Requirements for the piece that sets the release gap of a motor's holding brake and keeps its armature from turning. Three stand 120° apart on a 138 mm circle.
- It is clamped between the brake's body and a fixed plate by an M5 screw through its middle.
- Between those faces lie a lined disc, 5.3 to 6.0 thick as made, an armature of 7.6, and the gap, which must be 0.2 with the brake's springs pressing, 1490 N in all.
- The armature slides along the spacer. It is 154 across, and its holes will be reamed to fit.
- The disc, 126 across, turns just inside the spacers.
- The armature passes on 30 N m in all; one spacer may have to take it alone. The fixed plate, which only the spacers and their screws hold, passes on another 30 N m, shared by all three.
- 12,000 a year.

The lined disc varies by 0.7 mm and the gap is only 0.2, so no fixed length can work. Each set is ground to its disc: disc thickness plus 7.8, less what the fixed plate bows under the springs, measured with their load on. For a 5.5 disc that is 13.3 before the bow comes off. Blanks are left 0.7 longer, at 14.0, so that even the 6.0 disc, which needs 13.8, leaves 0.2 to grind.

The diameter is 10. On the 138 circle that leaves 1 mm to the turning disc, and 12 would touch it. The 5.5 bore passes the M5 screw and leaves 55 mm² to carry its clamp.

If one spacer takes all 30 N m, it sees 30/0.069 = 435 N. Over 10 x 7.6 mm of armature hole that is 6 MPa, so soft steel will do. The fixed plate adds 145 N to each spacer, so up to 580 N crosses the joint with the body. At a friction of 0.15 that takes a clamp of 3.9 kN. The springs push the fixed plate away from the body and relieve each joint of up to 1490/3 = 497 N, so the screw must be tightened to 4.4 kN, which an M5 screw of class 8.8 gives. Free-cutting bar suits 12,000 small turned pieces a year.

One end has a 0.3 chamfer.

The model, in FreeCAD:

```python
"""Brake spacer."""

import FreeCAD as App
import Part
from FreeCAD import Vector

CLEAR = {2.5: 2.9, 3: 3.4, 4: 4.5, 5: 5.5, 6: 6.6, 8: 9}
FLANGE_T = 18
FRAME_AT, FRAME_L = FLANGE_T, 119
PLATE_AT, PLATE_T = FRAME_AT + FRAME_L, 6
HOUSING_AT, HOUSING_L, HOUSING_WALL = PLATE_AT + PLATE_T, 48, 5
BRAKE_BODY_L = 23
BRAKE_SEAT_AT = HOUSING_AT + HOUSING_L - HOUSING_WALL
BRAKE_BODY_AT = BRAKE_SEAT_AT - BRAKE_BODY_L
BRAKE_GAP = 0.2
ARMATURE_T = 7.6
DISC_T = 2.5
LINING_T = 1.5
ARMATURE_AT = BRAKE_BODY_AT - BRAKE_GAP - ARMATURE_T
DISC_AT = ARMATURE_AT - LINING_T - DISC_T
SPACER_AT = DISC_AT - LINING_T
SPACER_D = 10
SPACER_L = BRAKE_BODY_AT - SPACER_AT
SPACER_M = 5

spacer = Part.makeCylinder(SPACER_D / 2, SPACER_L)
top = [e for e in spacer.Edges if e.BoundBox.ZMin > SPACER_L - 0.01]
spacer = spacer.makeChamfer(0.3, top)
spacer = spacer.cut(Part.makeCylinder(CLEAR[SPACER_M] / 2, SPACER_L + 2, Vector(0, 0, -1)))

result = spacer
Part.show(result)
```
